Three openings in the long sides of a compressor cabinet need closed, removable covers that help keep the noise below 80 dB(A) at one metre. From the middle of an opening's lower edge, posts stand 237.5 mm to either side and the roof's lip, 30 mm deep, lies 1,145 mm up; two 8 mm pegs, 14 mm tall, stand on the floor 125 mm either side and 18 mm behind the face, and two latches with 22 mm barrels, whose knobs stand out 17 mm, catch behind the roof's lip. Foam seals on the posts meet the cover 30 mm behind its face, and a 4 mm foam strip under the roof's lip closes a gap of 3 mm. In front of two of the openings, air receivers leave only 144 mm of free space, and a nameplate level with the top of one opening leaves 116 mm, yet one person must still get the cover off; its inside carries 20 mm of foam, and 600 covers are made each year.

Free space of 144 mm rules out a hinged door, since a cover this wide could hardly begin to swing. I let it stand on the pegs instead, tilt out at the top and lift off. At 5.5° its top edge moves out 1,142 x sin 5.5° = 109 mm, which still clears the nameplate, and the knobs clear the receiver. At 12° it would need 237 mm.

The cover is a pan of 1.5 mm DC01, 469 x 1,142 mm, laser-cut, bent and powder-coated. It leaves 3 mm at both sides and at the top, and weighs about 7.4 kg. The face has no vents, because every opening would let noise out.

Flanges 30 mm deep stiffen the sheet, shelter the foam and press on the posts' seals. The lower one has two 9.6 mm holes, loose enough on the 8 mm pegs to allow the tilt. Two 22.5 mm holes for the latches lie 47 mm below the top edge.

The model, in CadQuery:

```python
"""Side panel."""

import cadquery as cq

CAB_L = 1280
FLOOR_Z = 220
EAVE_Z = 1365
SHEET_T = 1.5
CORNER_GAP = 0.5
POST_W = 125
MID_POST_W = 80
WALL_D = 30
SCREW_IN = 18
PANEL_GAP = 3
SIDE_BAY = (CAB_L - 2 * POST_W - MID_POST_W) / 2
SIDE_PANEL = (SIDE_BAY - 2 * PANEL_GAP, EAVE_Z - PANEL_GAP - FLOOR_Z, 250)  # w, h, latches
LATCH_DROP = 47
PEG_HOLE = 9.6
DEVICE_HOLE = 22.5


def bend_radius(t):
    return t if t < 6 else 1.25 * t


def relief(t):
    """How far a bend ends short of a box's corner."""
    return bend_radius(t) + t + 0.5


def folded(span, length, depth, t):
    """Sheet folded down along both x sides, with its face on z = 0."""
    base = cq.Workplane("XY", origin=(0, 0, -depth))
    outer = (
        base.box(span, length, depth, centered=(True, True, False))
        .edges("|Y and >Z")
        .fillet(bend_radius(t) + t)
    )
    inner = (
        base.box(span - 2 * t, length, depth - t, centered=(True, True, False))
        .edges("|Y and >Z")
        .fillet(bend_radius(t))
    )
    return outer.cut(inner)


def tray(w, h, depth, t):
    """A pan with its face on z = 0 and four flanges below."""
    body = folded(w, h - 2 * relief(t), depth, t)
    body = body.union(folded(h, w - 2 * relief(t), depth, t).rotate((0, 0, 0), (0, 0, 1), 90))

    # the flanges run on past the bends, towards the corners
    base = cq.Workplane("XY", origin=(0, 0, -depth))
    flange_h = depth - relief(t)
    sides = base.pushPoints([(-(w - t) / 2, 0), ((w - t) / 2, 0)]).box(
        t, h - 2 * (t + CORNER_GAP), flange_h, centered=(True, True, False)
    )
    ends = base.pushPoints([(0, -(h - t) / 2), (0, (h - t) / 2)]).box(
        w, t, flange_h, centered=(True, True, False)
    )
    return body.union(sides).union(ends)


def loose_panel(w, h, latches):
    """A lift-off panel, with its origin in the middle of its lower edge."""
    # latches: how far apart the two latches, and the two pegs, stand
    across = [(-latches / 2, 0), (latches / 2, 0)]
    latch_holes = (
        cq.Workplane("XY", origin=(0, h - LATCH_DROP, 0))
        .pushPoints(across)
        .circle(DEVICE_HOLE / 2)
        .extrude(8, both=True)
    )
    peg_holes = (
        cq.Workplane("XZ", origin=(0, 0, -SCREW_IN))
        .pushPoints(across)
        .circle(PEG_HOLE / 2)
        .extrude(8, both=True)
    )
    return (
        tray(w, h, WALL_D, SHEET_T)
        .translate((0, h / 2, 0))
        .cut(latch_holes)
        .cut(peg_holes)
    )


result = loose_panel(*SIDE_PANEL)
```
